Design the rear bearing carrier of a wrist joint, 900 a year. It also holds the brake and the circuit board. Zero is the housing's seat, plus is towards the cap.

Below the seat the housing has a 50 mm bore, with the motor winding ending at −2. Above, it opens to 67 mm. The bearing, 17 × 26 × 5, lies from −1 to +4, and a wave washer behind it needs 0.7 mm. Six M3 on a 58 mm circle, first at 30°, press the shield and housing onto the joint's front part.

The brake is 48 mm across, sits at +6 and takes three M2 on a 42 mm circle. Three M2.5 board spacers stand at +5 on the 58 mm circle. Both sets are at 60°, 180° and 300°. At 120° the motor leads rise 21.5 mm from the axis, and a hexagon key passes at 32 mm.

Peak joint torque is 28 N m; the brake holds 0.4 N m.

The bearing must run true to the housing, so bearing bore and spigot are turned together in 6061. The spigot is 49.98 mm in the 50 mm bore. It is only 1.5 mm long, which leaves 0.5 mm to the winding.

The bearing's seat is 26.02 mm, a slip fit, because the wave washer has to push the bearing forward. A lip 1.3 mm thick, bored 21.5, backs the washer and clears the inner ring.

The flange is 65.5 mm across and 5 mm thick. It sits under the six M3 heads and gives the M2.5 spacers a thread of two diameters. At 28 N m each M3 has to hold 28 / (6 × 0.029) = 161 N by friction, which is easy. A 1 mm step, 48 mm across, lifts the brake to its height.

One slot, 9 mm wide and starting 18 mm from the axis, serves both leads and key at 120°. It leaves 5 mm of metal round the bearing.

The model, in CadQuery:

```python
"""Small rear shield. The housing's seat, zero in the brief, is at z = 60 here; +z is towards the cap."""

import cadquery as cq

CLEAR = {2: 2.4, 2.5: 2.9, 3: 3.4, 4: 4.5, 5: 5.5, 6: 6.6, 8: 9}
LEAD_IN = 0.4  # chamfer on spigots, bores and seats
BEARING_FIT = 0.01
LOCATION = 0.02
WAVE_ROOM = 0.7

# a wrist joint's sizes
length = 106
lip_d = 67
# output plate and SHG-14 gear unit
screw = 3
out_circle = 64
access = (29, 120)
# motor, its shields and its shaft
seat_z = (40, 60)
stator = (50, 30)
stator_z = (43.5, 58)
tie_circle = 58
tie_count = 6
bearing = (17, 26, 5)
bearing_ring = 19.9
bearing_z = (38, 59)
flange_z = 65
lead_at = (21.5, 120)
# brake, encoders and board
brake_d = 48
brake_z = (66, 77)
brake_screw = (2, 12)
brake_circle = 42
post = (2.5, 4.5)
post_angles = (60, 180, 300)

ACCESS_NOTCH = 7


def corners(profile):
    """(radius, z) along a turned profile of (diameter, z) or (diameter, z, chamfer)."""
    flat, out = [cq.Vector(p[0] / 2, p[1]) for p in profile], []
    for k, p in enumerate(profile):
        sides = (flat[k - 1], flat[(k + 1) % len(flat)])
        out += [flat[k] + (q - flat[k]).normalized() * p[2] for q in sides] if len(p) > 2 else [flat[k]]
    return [(v.x, v.y) for v in out]


def rear_shield_profile():
    """It centres in the housing's 50 mm bore, holds the rear bearing where its wave washer has pushed it, and carries brake and board."""
    face, seat = seat_z[1], bearing_z[1] + bearing[2] + WAVE_ROOM
    pilot, bore = stator[0] - LOCATION, bearing[1] + 2 * BEARING_FIT
    return [
        (bore, face - 1.5, LEAD_IN),
        (pilot, face - 1.5, LEAD_IN),
        (pilot, face),
        (lip_d - 1.5, face, LEAD_IN),
        (lip_d - 1.5, flange_z, LEAD_IN),
        (brake_d, flange_z),
        (brake_d, brake_z[0], LEAD_IN),
        (bearing_ring + 1.6, brake_z[0], LEAD_IN),
        (bearing_ring + 1.6, seat),
        (bore, seat),
    ]


def lead_notch(z, inner):
    """The slot by which the motor's leads rise."""
    return (
        cq.Workplane("XY", origin=(0, 0, z))
        .transformed(rotate=(0, 0, lead_at[1]))
        .center(inner + 20, 0)
        .rect(40, 9)
        .extrude(15)
        .edges("|Z")
        .fillet(3.5)
    )


access_notch = (
    cq.Workplane("XY")
    .transformed(rotate=(0, 0, access[1]))
    .center(out_circle / 2, 0)
    .circle(ACCESS_NOTCH / 2)
    .extrude(length)
)

flange = cq.Workplane("XY", origin=(0, 0, flange_z))
boss = cq.Workplane("XY", origin=(0, 0, brake_z[0]))

result = (
    cq.Workplane("XZ")
    .polyline(corners(rear_shield_profile()))
    .close()
    .revolve(360, (0, 0, 0), (0, 1, 0))
    .cut(lead_notch(stator_z[1], lead_at[0] - 3.5))
    .cut(access_notch)
    # tie screws
    .copyWorkplane(flange)
    .polarArray(tie_circle / 2, 180 / tie_count, 360, tie_count)
    .hole(CLEAR[screw])
    # board posts
    .copyWorkplane(flange)
    .polarArray(tie_circle / 2, post_angles[0], 360, len(post_angles))
    .hole(post[0])
    # brake screws
    .copyWorkplane(boss)
    .polarArray(brake_circle / 2, lead_at[1] + 60, 360, 3)
    .hole(brake_screw[0])
)
```
